Two pivots of a lamp clamp need the same pin, so 40,000 are wanted a year.

Each crosses a 15 mm slot between two aluminium cheeks, each 7.5 mm thick, and lies in 6 mm holes. Taking the clamp's middle plane as datum, the cheeks run from 7.5 to 15 mm on either side.

- First place: a lever 14.4 mm wide turns on the pin and loads it with 2050 N.
- Second place: a bolt's eye only 10 mm wide, also bored 6 mm, pulls with 1560 N.
- It must never work out, and nobody needs to take it out again.
- The ends may stand no more than 1 mm proud of the cheeks, where hands pass.
- The clamp is sometimes rained on.

Bending decides the steel. With supports taken at mid-cheek, the lever gives 1025 N × 7.65 mm over 20 mm³, about 390 MPa, and the narrower eye 780 N × 8.75 mm, about 340. Both figures are pessimistic, but they rule out soft wire. I use cold-drawn 23MnB4 and leave it unhardened, because the ends still have to be formed.

Cold heading suits 40,000 plain pins and makes a dimple in each end in the same stroke. The pin is zinc plated and pushed in, and the rims round the dimples are staked outward to 6.5 mm, which overlaps the 6 mm hole all round. That needs no clip or thread, and stands only 0.5 mm proud. The 5.9 mm shank leaves 0.1 mm of play, so both pivots turn freely.

CAD program (CadQuery, mm):

```python
"""Pin. As staked: the rim round each dimple is spread over the cheek."""

import cadquery as cq

WIDTH = 30
PIN_HOLE = 6
PIN_D = PIN_HOLE - 0.1
PIN_HEAD_D, PIN_HEAD_HEIGHT, DIMPLE_D, DIMPLE_DEPTH = 6.5, 0.5, 3.6, 1.1

cheek, end = WIDTH / 2, WIDTH / 2 + PIN_HEAD_HEIGHT
half = [(0, end - DIMPLE_DEPTH), (DIMPLE_D / 2, end), (PIN_D / 2, end), (PIN_HEAD_D / 2, cheek), (PIN_D / 2, cheek)]
pin = (
    cq.Workplane("XZ")
    .polyline(half + [(r, -z) for r, z in reversed(half)])
    .close()
    .revolve(360, (0, 0, 0), (0, 1, 0))
)

result = pin
```
